Four upright tie rods clamp the frame of a stamping press. Each is held at the top by a nut, which the press's shocks could work loose. Design the part that locks this nut.

- The rod is threaded M110 × 6 and ends 175 mm above the nut's top face.
- That face is flat and 190 mm in diameter.
- Leave at least 70 mm of thread free at the rod's end. A lifting cap of 190 mm diameter screws on there and sits on this part.
- The rod is stretched to 1,200 kN. If the nut's thread gives way, this part has to hold that alone.
- The press makes up to 48 full strokes a minute, or 88 short ones, in air with some oil mist.
- It must come off again when the frame is taken apart.
- 80 are needed a year.

A second threaded ring, jammed down on the nut, does this without any loose pieces. Friction between their faces and in the ring's own thread then keeps the nut from turning by itself.

The ring is 100 mm high, which leaves 75 mm of rod for the lifting cap. If it had to hold the rod alone, its thread would shear at 1,200,000 / (π × 110 × 100 × 7/8) = 40 MPa on average. Plain C45 carries that without hardening.

Its diameter of 190 mm matches the nut and the cap, so both faces bear over their full width. The outer edges have 3 mm chamfers.

It is turned and threaded from hollow bar, which saves boring out a core of over 100 mm, and then painted on the outside only. Thread and end faces stay bare, since paint between the jammed faces would creep and let the ring go slack. The outside is plain, without flats or holes, so a chain wrench has to turn it.

The model, in build123d:

```python
"""Tie lock ring."""

from build123d import *

TIE_D = 110
NUT_D = 190
LOCK_RING_H = 100


def outline(corners):
    """A sketch through corners (u, v), or (u, v, radius) where they are rounded."""
    with BuildSketch(mode=Mode.PRIVATE) as sketch:
        with BuildLine():
            Polyline(*[c[:2] for c in corners], close=True)
        make_face()
        for u, v, radius in (c for c in corners if len(c) > 2 and c[2]):
            fillet(sketch.vertices().sort_by_distance((u, v, 0))[0], radius)
    return sketch.sketch


def turned(corners, mode=Mode.ADD):
    """Revolves corners (diameter, z) or (diameter, z, radius) about Z."""
    revolve(Plane.XZ * outline([(c[0] / 2, *c[1:]) for c in corners]), Axis.Z, mode=mode)


def sleeve(outside, inside, z, lead=0):
    """A ring or, with no bore, a pin, whose outer edges have a lead-in."""
    rim = [(outside - 2 * lead, z[0]), (outside, z[0] + lead), (outside, z[1] - lead), (outside - 2 * lead, z[1])] if lead else [(outside, z[0]), (outside, z[1])]
    turned([(inside, z[0]), *rim, (inside, z[1])])


outside = NUT_D
inside = TIE_D
z = (0, LOCK_RING_H)
lead = 3

with BuildPart() as piece:
    sleeve(outside, inside, z, lead)

result = piece.part
```
